- Carries the holding brake's torque from a sliding friction disc to the motor shaft.
- Datum: a shoulder on the shaft; distances rearwards.
- Shaft: 14.015 across, with a 5 × 5 × 10 key standing 2 proud; a circlip groove starts at 12.
- Disc: steel, 1.8 thick, at 5.6 to 7.4. It floats by 0.1 and is pushed on from the rear. Its hole is cut to suit this part.
- The plates on both sides of the disc have 27 mm bores and stand still while the shaft turns at 5000 rpm.
- Torque: up to 13 N m, reversing as the held load shifts.
- Play between disc and hub: no more than 0.6° in all.
- Dry, about 120 °C; 12,000 a year.

Teeth all round share the load and let the disc slide. I give the hub twelve, from radius 11 to 13, so the tips clear the 27 bores by 0.5. At 12 mm radius 13 N m is 1.08 kN. Over twelve flanks of 1.8 × 1 mm that is 50 MPa. With 0.05 mm of play at each flank the disc rocks by about 0.5°.

The outline is the same all along, so it is pressed from powder with its teeth and keyway in one stroke and sintered. Cutting teeth at this volume would only add work. The key carries 1.9 kN on 5 mm of straight side, about 185 MPa, so the hub is hardened. A tooth stands over the keyway, but its foot is 3.6 wide and the keyway 5.03. The wall is thinnest at the keyway's corners, under the gaps beside that tooth: 1.5 mm, about the least that powder fills well.

The length is 12, from shoulder to circlip. The bore is ground to 14 for a light press fit. At the rear the teeth are bevelled over 0.9 mm, to guide the disc on.

The model, in CadQuery:

```python
"""Brake hub."""

import math
import cadquery as cq

HUB_KEY = (5, 10)
HUB_SEAT_D = 14
KEYWAY_W, KEYWAY_DEEP = HUB_KEY[0] + 0.03, 2.3  # the hub's keyway, its depth counted from the bore, DIN 6885
HUB_L = 12
HUB_TEETH = 12
HUB_ROOT_R = 11
HUB_TIP_R = 13
HUB_NOSE = 0.9


def polar(r, degrees):
    return r * math.cos(math.radians(degrees)), r * math.sin(math.radians(degrees))


def turned(point, degrees):
    c, s = polar(1, degrees)
    return point[0] * c - point[1] * s, point[0] * s + point[1] * c


def section(corners):
    """Half a section through (r, z) corners, revolved about z."""
    return cq.Workplane("XZ").polyline(corners).close().revolve(360, (0, 0, 0), (0, 1, 0))


def bore_outline(d, length, lead_in=0.3):
    """A through bore with a lead-in at both mouths."""
    return [(d / 2 + lead_in, 0), (d / 2, lead_in), (d / 2, length - lead_in), (d / 2 + lead_in, length)]


def keyway(bore, length):
    depth = bore / 2 + KEYWAY_DEEP
    return (
        cq.Workplane("XY")
        .center(0, depth / 2)
        .rect(KEYWAY_W, depth)
        .extrude(length)
        .edges("|Z and >Y")
        .fillet(0.25)
    )


def spline():
    """The hub's straight-flanked teeth."""
    foot, head = 1.8, 1.1
    tooth = [(HUB_ROOT_R, -foot), (HUB_TIP_R, -head), (HUB_TIP_R, head), (HUB_ROOT_R, foot)]
    return [turned(c, k * 360 / HUB_TEETH) for k in range(HUB_TEETH) for c in tooth]


HUB_LEAD_IN = [(HUB_ROOT_R + 0.3, HUB_L), (HUB_TIP_R - 0.25, HUB_L - HUB_NOSE), (HUB_TIP_R + 1, HUB_L - HUB_NOSE)]  # the teeth's ends, which the disc meets first

hub = (
    cq.Workplane("XY")
    .polyline(spline())
    .close()
    .extrude(HUB_L)
    .edges("|Z")
    .fillet(0.4)
    .cut(section([*HUB_LEAD_IN, (HUB_TIP_R + 1, HUB_L)]))
    .cut(section([*bore_outline(HUB_SEAT_D, HUB_L), (0, HUB_L), (0, 0)]))
    .cut(keyway(HUB_SEAT_D, HUB_L))
)

result = hub
```
